Two places in each of a toy rover's two gearboxes take the same step-down gear, which runs free on a fixed 2 mm steel pin between bosses 6.8 mm apart. Teeth are module 0.5 with a 20° pressure angle. From the gear's driven end, the driving pinion covers at least 0 to 3.2 mm; it has 10 teeth at 11.56 mm centres in one place and 12 teeth at 12.06 mm in the other, shifted by +0.3. The gear drives a 36-tooth wheel at 12.06 mm centres, lying at 2.3 to 4.1 mm, or a 40-tooth wheel at 13.02 mm, lying at 2.6 to 6.2 mm, both shifted by -0.3. The last mesh can carry 25 N, and the first gear turns at about 2,100 rpm. With grease and indoor use, we need 200,000 a year.

The centre distances settle the teeth. At module 0.5, 11.56 mm with a 10-tooth pinion asks for 36 teeth, and 12.06 mm with a 36-tooth wheel asks for 12. Both leave 0.06 mm of play. The wheel is shifted by -0.3 and the pinion by +0.3 to suit their mates, which also thickens the small pinion's roots.

Acetal runs on greased steel without a bush, and moulding gives both tooth rows in one piece. The wheel is 1.8 mm wide, which keeps it 0.5 mm clear of the next wheel. The pinion runs on to 6.4 mm and covers both mates.

At 25 N on 3.6 mm of face, the pinion's teeth see 25 / (3.6 × 0.5 × 0.3) = 46 MPa, acceptable for short peaks. The wheel's teeth carry a third of that force.

The web has a ring-shaped recess 0.5 mm deep. The bore is 2.1 mm.

The part in CadQuery (millimetres):

```python
"""Compound gear."""

import math
import cadquery as cq

MODULE = 0.5
SHIFT = 0.3
WHEEL_TEETH = 36
PINION_TEETH = 12
GEAR_FACE = 1.8
GEAR_L = 6.4
PIN_D = 2


def turned(points):
    """A solid of revolution from the corners of its section."""
    return cq.Workplane("XZ").polyline(points).close().revolve(360, (0, 0, 0), (0, 1, 0))


def gear_outline(teeth, shift, phase):
    """20 degree involute teeth; phase 0 puts a tooth on +y, 0.5 a gap."""
    pitch, press = MODULE * teeth / 2, math.radians(20)
    base, tip, root = pitch * math.cos(press), pitch + MODULE * (1 + shift), pitch - MODULE * (1.25 - shift)
    involute = lambda a: math.tan(a) - a
    thick = MODULE * (math.pi / 2 + 2 * shift * math.tan(press)) - 0.03
    half = lambda r: thick / (2 * pitch) + involute(press) - involute(math.acos(min(base / r, 1)))
    start = max(base, root)

    def at(k, r, side):
        angle = math.pi / 2 + 2 * math.pi * (k + phase) / teeth + side * half(r)
        return r * math.cos(angle), r * math.sin(angle)

    outline = cq.Workplane("XY").moveTo(*at(0, root, -1))
    for k in range(teeth):
        if k > 0:
            outline = outline.lineTo(*at(k, root, -1))
        if start > root:
            outline = outline.lineTo(*at(k, start, -1))
        outline = (
            outline.threePointArc(at(k, (start + tip) / 2, -1), at(k, tip, -1))
            .lineTo(*at(k, tip, 1))
            .threePointArc(at(k, (start + tip) / 2, 1), at(k, start, 1))
        )
        if start > root:
            outline = outline.lineTo(*at(k, root, 1))
    return outline.close()


bore = PIN_D + 0.1
mouth = bore / 2 + 0.3

wheel = gear_outline(WHEEL_TEETH, -SHIFT, 0.5).extrude(GEAR_FACE)
pinion = gear_outline(PINION_TEETH, SHIFT, 0).extrude(GEAR_L)
groove = turned([(3.9, GEAR_FACE), (4.1, GEAR_FACE - 0.5), (6.7, GEAR_FACE - 0.5), (6.9, GEAR_FACE)])
lead_in = turned([
    (0, GEAR_L),
    (mouth, GEAR_L),
    (mouth - 0.4 * math.tan(math.radians(40)), GEAR_L - 0.4),
    (0, GEAR_L - 0.4),
])

result = (
    wheel.union(pinion)
    .cut(groove)
    .cut(cq.Workplane("XY").circle(bore / 2).extrude(GEAR_L))
    .cut(lead_in)
)
```
